Design the link between an air cylinder and the bar of punches below it, in a machine that dents compost in seed trays. It works in damp, peaty air and strokes 25 mm about every two seconds.

Take the end face of the piston rod as z = 0, with the punches up. The rod has an M8 inside thread, 14 deep. The punch bar's top is at z -33. The bar is 12 thick, with a hole for an M8 x 25 countersunk screw from below. Your part moves through a bore of 21 in a fixed beam, whose underside is at z -8. It has to be tightened with a spanner in the gap between beam and bar.

The cylinder pushes with up to 754 N and pulls with up to 686 N. Separate rods guide the bar, so no side load. 300 a year.

One turned piece joins the two threads. I use 17 mm hexagon bar in stainless 303: it machines well and stands the damp, and its own flats take the spanner, so none have to be milled. Over the corners it is 19.6, which passes the 21 bore. Below the beam 25 mm of it stays in reach.

The body is 33 long, the distance from rod to bar. On top is an M8 stud of 12, short of the rod's 14, so the shoulder seats before the thread bottoms. The push of 754 N then goes through the faces.

A relief of 6.2 by 2.5 under the thread lets the shoulder seat fully. It is the weakest section: 686 N on 30 mm² is 23 MPa.

The lower end is tapped M8, 16 deep. The screw comes through the 12 mm bar and enters 13.

The model, in CadQuery:

```python
"""Coupler, stud up. Here z = 0 is its lower face, on the punch bar; the rod's end face, the brief's z = 0, is at z = 33."""

import math
import cadquery as cq

BEAM_T = 15
BEAM_Z = 913
DIB_OUT = 7
BAR_T = 12
BAR_Z = 876
BAR_TOP = BAR_Z + BAR_T
COUPLER_AF, COUPLER_L, COUPLER_STUD = 17, BEAM_Z + BEAM_T - DIB_OUT - BAR_TOP, 12
THREAD = {8: 1.25}
TAP_DRILL = {8: 6.8}


def lathe(profile):
    """A solid of revolution about z from (radius, z) corners."""
    return cq.Workplane("XZ").polyline(profile).close().revolve(360, (0, 0, 0), (0, 1, 0))


def tapped(screw, depth):
    """A blind tapped hole up from the origin, with its tap drill running on two pitches."""
    thread = cq.Workplane("XY").circle(screw / 2).extrude(depth)
    core = cq.Workplane("XY").circle(TAP_DRILL[screw] / 2).extrude(depth + 2 * THREAD[screw])
    return thread.union(core)


RELIEF_D, RELIEF_L = 6.2, 2.5

top = COUPLER_L + COUPLER_STUD
stud = lathe([(0, COUPLER_L), (RELIEF_D / 2, COUPLER_L), (RELIEF_D / 2, COUPLER_L + RELIEF_L), (4, COUPLER_L + RELIEF_L), (4, top - 1), (3, top), (0, top)])

result = (
    cq.Workplane("XY")
    .polygon(6, COUPLER_AF / math.cos(math.pi / 6))
    .extrude(COUPLER_L)
    .union(stud)
    .cut(tapped(8, 16))
)
```
